A gripper hangs on a pinion shaft in the aluminium wrist of a sprue picker. This part keeps the shaft's lower bearing from being pulled out.

- The bearing measures 12 × 21 × 5 mm and lies flush with the wrist's flat underside. Its inner ring, 14.9 mm across, turns with the shaft and must stay free.
- Datum: the shaft's axis. The underside spans from 28 mm in front to 21 mm behind and 34 mm to each side; its two rear corners are bevelled, 18 mm off each edge.
- Threads may go into the underside, but a 16 mm air bore runs crosswise above it, its axis 14 mm in front, with 7 mm of metal below the bore.
- A clamp turns with the shaft, 5 mm below the underside.
- Pull: 130 N when the lowered arm is stopped with its load.
- 400 a year, indoors.

Only the outer ring may be touched, so the part is a flat plate with a 17 mm hole: it covers 2 mm of the ring all round and stays 1 mm clear of the inner one. It is laser-cut from DC01 and blackened.

Two M3 screws hold it, 16 mm to each side and 4 mm behind the axis, away from the air bore. Their low heads matter as much as the plate: 1.9 + 1.65 mm leaves about 1.4 mm above the turning clamp.

Thickness follows from bending beside the hole, where 10 mm of the 27 mm width remain. As a simple beam between the screws the plate carries about 0.65 N m there. On 10 × 1.9² / 6 = 6 mm³ that is some 108 MPa, below the yield of soft sheet. The bearing's press fit takes a share besides. At 1.5 mm the stress would be over 170 MPa, so I don't go thinner.

The model, in CadQuery:

```python
"""Wrist retainer. Z runs up the shaft's axis and X to the rear; the wrist's underside lies at z = -190."""

import cadquery as cq

BOTH = (-1, 1)

CLEAR = {3: 3.4, 4: 4.5, 5: 5.5, 6: 6.6, 8: 9, 10: 11}
GAUGE_14 = 1.9
PROFILE_Z = (-116, 780)
ARM_PLATE_Z = (PROFILE_Z[0] - 10, PROFILE_Z[0])
WRIST_Z = (-190, ARM_PLATE_Z[0])
PINION_BEARING_D = 21
RETAINER_SCREWS = [(4, s * 16) for s in BOTH]

retainer = (
    cq.Workplane("XY", origin=(0, 0, WRIST_Z[0] - GAUGE_14))
    .center((14 - 13) / 2, 0)
    .rect(14 + 13, 2 * 21)
    .extrude(GAUGE_14)
    .edges("|Z")
    .fillet(6)
    .faces(">Z")
    .workplane(origin=(0, 0, WRIST_Z[0]))
    .hole(PINION_BEARING_D - 4)
    .pushPoints(RETAINER_SCREWS)
    .hole(CLEAR[3])
)

result = retainer
```
